Design the top half of a small quadcopter's body (100,000 a year, dry use), which closes on the lower half in a flat seam and must cool and hold down four 10 mm motors. From the body's centre in the seam, the outline is 38 mm out between the four arms; along each arm its half-width is 18 mm at 42, 9.4 at 90, then a 16 mm radius about the rotor axis at 115, with a 5 mm boss at 129. Upright motors at 103.9 end 13.1 mm above the seam, each with two leads inboard and a rubber pad from 12.7 to 16.2 that wants squeezing by a sixth; a 4.2 mm spinning sleeve rises at 115 over the lower half's 5.8 mm bearing tube, which ends at 7, that half's motor sockets, 12.3 mm across, end at 5.1, its locating tongues stand 1.5 mm up and 1.1 inside the outline, 1.4 mm screws reach up to 3.4 at 63, 92 and (112.2, ±13), guard pins of 2.2 mm enter at (122.5, ±3.5), and blades sweep 20 mm up beyond 42 mm from the centre.

The shell is a light, painted cover with many openings, so I mould it in ABS with 0.9 mm walls. The crown stands 19.5 mm over the seam, and the flat round each rotor axis lies at 8.3.

Over each motor a tapered tower rises to 16.5 mm, below the blades. Its roof lies at 15.6 inside, which squeezes the 3.5 mm pad to 2.9. Three ribs end 0.3 mm above the motor and catch it in a crash. Four slots, 1.2 mm wide, let the heat out, and two more vents open each pod.

The motor's bore is 10.4 mm, with a groove 2.2 mm wide inboard for the leads. Only 0.55 mm of wall is left behind that groove, the price of a slim tower. A 5 mm hole clears the spinning sleeve.

Bosses with 1.1 mm pilots take the screws from below, so none shows on top. The mould is fed through a 3 mm sprue inside the crown, so the painted face has no gate mark.

CAD program (build123d, mm):

```python
"""Upper shell."""

import math
from functools import cache
from build123d import *

WALL = 0.9
DRAFT, BORE_DRAFT = 1, 0.75
SHORT_SCREW = 5
PLAY = 0.2  # of a peg or pin in a moulded hole
BOSS_D = 3.4
SMALL_PILOT_D = 1.1
SMALL_BOSS_D = 3
ARM = 115
ARM_ANGLES = (135, 45, -45, -135)
WAIST = 38  # half the body's width
POD_R = 16
POD_BLEND = 114  # the angle from the tip at which the neck runs into the pod
RIM = [(42, 18), (60, 13.3), (78, 10.3), (90, 9.4), (100, 11.3)]
CREST = [(0, 19.5), (28, 15.8), (46, 12.2), (65, 9.4), (90, 7.6), (ARM, 7.4)]
UNDERSIDE = [(0, 22), (28, 18.3), (44, 15.1), (60, 11.8), (88, 7.7), (ARM, 7.4)]
FULLNESS = [(0, 50), (40, 52), (80, 63), (ARM, 76)]  # per cent: 55 is an ellipse
RIBS = [(54.5, -7), (80, -3)]  # place of the ribs across each arm; the second figure is the top of the lower half's rib there, and is not used here
RIB_T = 0.9
SPRUE_D = 3  # the upper shell is fed from inside; its sprue is cut off level with the rim
MODULE = 0.3
PINION_TEETH = 11
GEAR_TEETH = 63
MOTOR_X = ARM - MODULE * (PINION_TEETH + GEAR_TEETH) / 2
MOTOR_D = 10
MOTOR_L = 20
MOTOR_PAD_D = 8.4
SEAT_Z = -7.8  # underside of the pod's floor
FLOOR_Z = SEAT_Z + WALL
PLATEAU_Z = 8.3
TOWER_X, TOWER_TOP, TOWER_D, TOWER_TAPER, TOWER_SLOT_W = ARM - 11.4, 16.5, 11.5, 6, 1.2
LEAD_GROOVE_W, LEAD_GROOVE_WALL = 2.2, 0.55  # the groove for the motor's leads inside the tower, and the wall behind it
CATCH_Z = FLOOR_Z + MOTOR_L + 0.3  # the ledge and ribs that catch the motor in a crash
TOP_VENT = Vector(ARM - 8.2, 9.2)
GUARD_SOCKET = Vector(ARM + 7.5, 3.5)
NOSE_X, NOSE_D = 14, 5  # the boss at the pod's tip, from the shaft
POD_SCREW = Vector(13.3, 0).rotate(Axis.Z, 102)
ROOT_SCREW_X, NECK_SCREW_X = 63, 92
SHELL_SCREWS = [(ROOT_SCREW_X, 0), (NECK_SCREW_X, 0), (ARM + POD_SCREW.X, POD_SCREW.Y), (ARM + POD_SCREW.X, -POD_SCREW.Y)]
SHELL_SCREW_Z = -1.6
POD_PILOT_TOP = SHELL_SCREW_Z + SHORT_SCREW + 0.5


def tan(angle):
    return math.tan(math.radians(angle))


def peg(at, root, tip, d, draft=DRAFT):
    """A drafted boss or core pin along z, d across at its tip."""
    plane = Plane((*at, root), (0.6, 0.8, 0), (0, 0, tip - root))
    return Solid.make_cone(d / 2 + abs(tip - root) * tan(draft), d / 2, abs(tip - root), plane)


def rod(start, end, d):
    way = Vector(end) - Vector(start)
    return Solid.make_cylinder(d / 2, way.length, Plane(start, z_dir=way))


def rib(xs, ys, root, tip, draft=BORE_DRAFT):
    """A drafted wall along z that spans xs and ys at its tip."""
    grow = 2 * abs(tip - root) * tan(draft)
    return Solid.make_loft([Wire.make_rect(abs(xs[1] - xs[0]) + g, abs(ys[1] - ys[0]) + g, Plane((sum(xs) / 2, sum(ys) / 2, z)))
                            for z, g in ((root, grow), (tip, 0))], ruled=True)


def on_arms(shapes):
    return [shape.rotate(Axis.Z, angle) for angle in ARM_ANGLES for shape in shapes]


def drop(plane, head, tip, tail):
    """A drop shape: a circle of radius head, drawn out toward -x to one of radius tip."""
    way = Vector(0, 1).rotate(Axis.Z, math.degrees(math.asin((head - tip) / tail)))
    a, b = way * head, way * tip - Vector(tail, 0)
    with BuildSketch(plane) as outline:
        with BuildLine():
            ThreePointArc(a, (head, 0), (a.X, -a.Y))
            Line((a.X, -a.Y), (b.X, -b.Y))
            ThreePointArc((b.X, -b.Y), (-tail - tip, 0), b)
            Line(b, a)
        make_face()
    return outline.sketch


def level_at(rows, x):
    """Height and slope at x of the curve through the rows, which is level at both ends."""
    curve, low, high = Edge.make_spline([Vector(row) for row in rows], [Vector(1, 0)] * 2), 0, 1
    for _ in range(30):
        t = (low + high) / 2
        low, high = (t, high) if (curve @ t).X < x else (low, t)
    return (curve @ t).Y, (curve % t).Y / (curve % t).X


@cache
def stations():
    """The sections of half an arm, each square to the rim, from the waist to the pod."""
    blend = Vector(1, 0).rotate(Axis.Z, POD_BLEND)
    points = [Vector(WAIST, 0).rotate(Axis.Z, 45), *map(Vector, RIM), Vector(ARM, 0) + blend * POD_R]
    rim = Edge.make_spline(points, [Vector(1, -1).normalized(), blend.rotate(Axis.Z, -90)])
    found = []
    for k in range(21):
        point, way = rim @ (k / 20), rim % (k / 20)
        x = round(point.X + point.Y * way.Y / way.X, 9)
        found.append((Vector(x, 0), point, level_at(CREST, x), level_at(UNDERSIDE, x), level_at(FULLNESS, x)[0] / 100))
    return found


def hull_section(station, inset):
    """Two curves, from the crest and from the underside to the rim, where both keep their draft."""
    spine, rim, crest, underside, full = station
    way = (rim - spine).normalized()
    rim = rim - way * inset
    reach, curves = (rim - spine) * full, []
    for up, (high, slope) in ((Vector(0, 0, 1), crest), (Vector(0, 0, -1), underside)):
        high -= inset * math.hypot(1, slope)
        shoulder = high + slope * reach.X
        curves.append(Edge.make_bezier(spine + up * high, spine + reach + up * shoulder, rim + (up - way * tan(3)) * shoulder * full, rim))
    return curves


@cache
def skin(inset):
    """The faces of the hull: lofted flanks and revolved pods."""
    sections = [hull_section(station, inset) for station in stations()]
    flanks = Shell.make_loft([Wire(section) for section in sections]).faces()
    pods = [Face.revolve(curve, 2 * POD_BLEND, Axis((ARM, 0, 0), (0, 0, -1))) for curve in sections[-1]]
    return on_arms([*flanks, *(flank.mirror(Plane.XZ) for flank in flanks), *pods])


def half_skin(inset, side):
    return [face for face in skin(inset) if face.position_at(0.5, 0.5).Z * side > 0]


def plan(inset):
    """The hull's outline at the seam."""
    rim = [edge for face in half_skin(inset, 1) for edge in face.edges() if abs((edge @ 0.5).Z) < 0.001]
    return Face(Wire(rim))


def hull(inset, side=0):
    """The X-shaped body, so far inside its skin: whole, or the half above (1) or below (-1) the seam."""
    return Solid(Shell([*half_skin(inset, side), plan(inset)] if side else skin(inset)))


def tower_form(inset):
    return peg((TOWER_X, 0), 4, TOWER_TOP - inset, TOWER_D - 1.8 * inset, TOWER_TAPER)


def upper_form(inset, side=0):
    """Hull, motor towers and the plateaus on the pods."""
    with BuildPart() as plateau:
        loft([drop(Plane((ARM + 4.5, 0, z)), 7.5 + grow - inset, 4 + grow - inset, 9) for z, grow in ((4, 0.5), (PLATEAU_Z - inset, 0))], ruled=True)
        add(tower_form(inset))
        fillet(plateau.edges().sort_by(Axis.Z)[-1], 1.2 - inset)
    with BuildPart() as form:
        add(hull(inset, side))
        add(on_arms([plateau.part]))
    return form.part


def upper_openings():
    """Cooling slots in tower and pod, the shaft's hole and the sockets for propeller guards."""
    slots = [Pos(TOWER_X, 0) * Rot(0, 0, angle) * rib((4.2, 6.8), (-TOWER_SLOT_W / 2, TOWER_SLOT_W / 2), TOWER_TOP + 1, PLATEAU_Z + 0.4, DRAFT) for angle in ARM_ANGLES]
    with BuildPart() as vents:
        with BuildSketch(Plane.XY.offset(4)):
            for side in (1, -1):
                with Locations((TOP_VENT.X, side * TOP_VENT.Y)):
                    SlotOverall(6, 2.2, rotation=side * 30)
        extrude(amount=5, taper=-2)
    guards = [peg((GUARD_SOCKET.X, side * GUARD_SOCKET.Y), PLATEAU_Z + 1, 6, 2.2) for side in (-1, 1)]
    return on_arms([*slots, *vents.solids(), *guards, peg((ARM, 0), PLATEAU_Z + 1, 6, 5)])


tail_bore = peg((MOTOR_X, 0), 4, CATCH_Z, MOTOR_D + 2 * PLAY, BORE_DRAFT)  # the motor stands outboard of the tower's axis, and its leads pass inboard
groove = tower_form(LEAD_GROOVE_WALL) & rib((TOWER_X - TOWER_D, TOWER_X), (-LEAD_GROOVE_W / 2, LEAD_GROOVE_W / 2), 0, CATCH_Z + 1.5)
with BuildPart() as room:
    add(upper_form(WALL))
    add(on_arms([tail_bore + groove]))
    bosses = [peg(at, 12, -2, BOSS_D + 0.8 if at[1] else SMALL_BOSS_D) for at in SHELL_SCREWS]
    ribs = [rib((x - RIB_T / 2, x + RIB_T / 2), (-16, 16), 14, level_at(CREST, x)[0] - 3.5) for x, _ in RIBS]
    ribs += [Pos(MOTOR_X, 0) * Rot(0, 0, angle) * rib((MOTOR_PAD_D / 2 + PLAY, 7), (-0.6, 0.6), TOWER_TOP, CATCH_Z) for angle in (0, 105, -105)]
    add([*on_arms(bosses + ribs), peg((0, 0), CREST[0][1], -2, SPRUE_D, 0.6)], mode=Mode.SUBTRACT)
with BuildPart() as nose:
    add(peg((ARM + NOSE_X, 0), 0, 4, NOSE_D - 0.1, 3))
    fillet(nose.edges().sort_by(Axis.Z)[-1], 1.5)
with BuildPart() as shell:
    add(upper_form(0, 1))
    add(on_arms([nose.part]))
    add(room.part, mode=Mode.SUBTRACT)
    pilots = [rod((x, y, -1), (x, y, POD_PILOT_TOP if y else level_at(CREST, x)[0] - 1.2), SMALL_PILOT_D) for x, y in SHELL_SCREWS]
    add(upper_openings() + on_arms(pilots), mode=Mode.SUBTRACT)

result = shell.part
```
